- Lid over a robot's battery, opened by hand several times a day, often with wet gloves.
- Datum: the line where the flat roof starts to fall toward the rear, and the roof's centre line.
- Opening: 197 mm wide. It reaches 133 forward of the line on the flat, and runs backward down a 27 degree slope to the roof's open rear edge, 88 along the slope.
- Hinge on the right edge: two M4 screws, 42 and 66 forward, 85 right of centre. It swings through 175 degrees.
- A magnet below, 102 forward and 84 left, holds the lid shut by a glued steel disc.
- The lid lies flush with the 1.5 mm roof.
- Rain and sun; 300 a year.

The lid has to continue two roof planes, so I fold it from the roof's own gauge, 1.52 mm 5052-H32. It is laser-cut and powder-coated.

The flat part is 195 wide and ends 132 forward of the fold. That leaves a seam of 1 mm on both sides and at the front. The sheet then falls 27 degrees for 88, as the opening does.

At the rear edge I add a second fold, a lip that hangs 27 straight down. It stiffens the free edge and gives gloved fingers something to pull against the magnet.

Two 4.5 mm holes take the hinge's screws. The steel disc is glued on, so it needs no hole that could leak. The lid weighs about 0.2 kg, so one small hinge carries it.

The part in CadQuery (millimetres):

```python
"""Hatch. x points forward, y left and z up; the roof starts to fall at x = -166, its centre line is y = 0 and its top is z = 253."""

import math
import cadquery as cq

BOTH = (1, -1)
SKIN = 1.52
RADIUS = {SKIN: 2}
CLEAR = {4: 4.5}
ROOF_Z = 253
ROOF_BACK = -166
NOSE_LIP = 27
BACK_FALL = 27
BACK_RUN = 88
HATCH_X = -34
HATCH_Y = 98
HATCH_GAP = 1
HINGE_X = -112
HINGE_BOLTS = (24, 26)
HINGE_HOLES = [(HINGE_X + a * HINGE_BOLTS[0] / 2, -HATCH_Y + b * HINGE_BOLTS[1] / 2) for b in BOTH for a in BOTH]


def around(axis, radius, angle):
    """The point (x, z) at radius from the axis of a bend, where the sheet has turned down by angle."""
    turn = math.radians(angle)
    return axis[0] - radius * math.sin(turn), axis[1] + radius * math.cos(turn)


half = HATCH_Y - HATCH_GAP / 2
inner, outer = RADIUS[SKIN], RADIUS[SKIN] + SKIN
fall = math.radians(BACK_FALL)
roof_bend = (ROOF_BACK, ROOF_Z - outer)
nose_bend = (roof_bend[0] - BACK_RUN * math.cos(fall), roof_bend[1] - BACK_RUN * math.sin(fall))
lip_z = nose_bend[1] - NOSE_LIP
nose_middle = (BACK_FALL + 90) / 2

# The bent sheet, seen from the side
hatch = (
    cq.Workplane("XZ")
    .moveTo(HATCH_X, ROOF_Z)
    .lineTo(ROOF_BACK, ROOF_Z)
    .threePointArc(around(roof_bend, outer, BACK_FALL / 2), around(roof_bend, outer, BACK_FALL))
    .lineTo(*around(nose_bend, outer, BACK_FALL))
    .threePointArc(around(nose_bend, outer, nose_middle), around(nose_bend, outer, 90))
    .lineTo(nose_bend[0] - outer, lip_z)
    .lineTo(nose_bend[0] - inner, lip_z)
    .lineTo(*around(nose_bend, inner, 90))
    .threePointArc(around(nose_bend, inner, nose_middle), around(nose_bend, inner, BACK_FALL))
    .lineTo(*around(roof_bend, inner, BACK_FALL))
    .threePointArc(around(roof_bend, inner, BACK_FALL / 2), around(roof_bend, inner, 0))
    .lineTo(HATCH_X, ROOF_Z - SKIN)
    .close()
    .extrude(half, both=True)
)

# Corners of the front edge and of the nose lip
hatch = hatch.edges("|Z and >X").fillet(2)
hatch = hatch.edges("|X and <Z").fillet(3)

hatch = (
    hatch.faces(">Z")
    .workplane(origin=(0, 0, ROOF_Z))
    .pushPoints(HINGE_HOLES[:2])
    .hole(CLEAR[4])
)

result = hatch
```
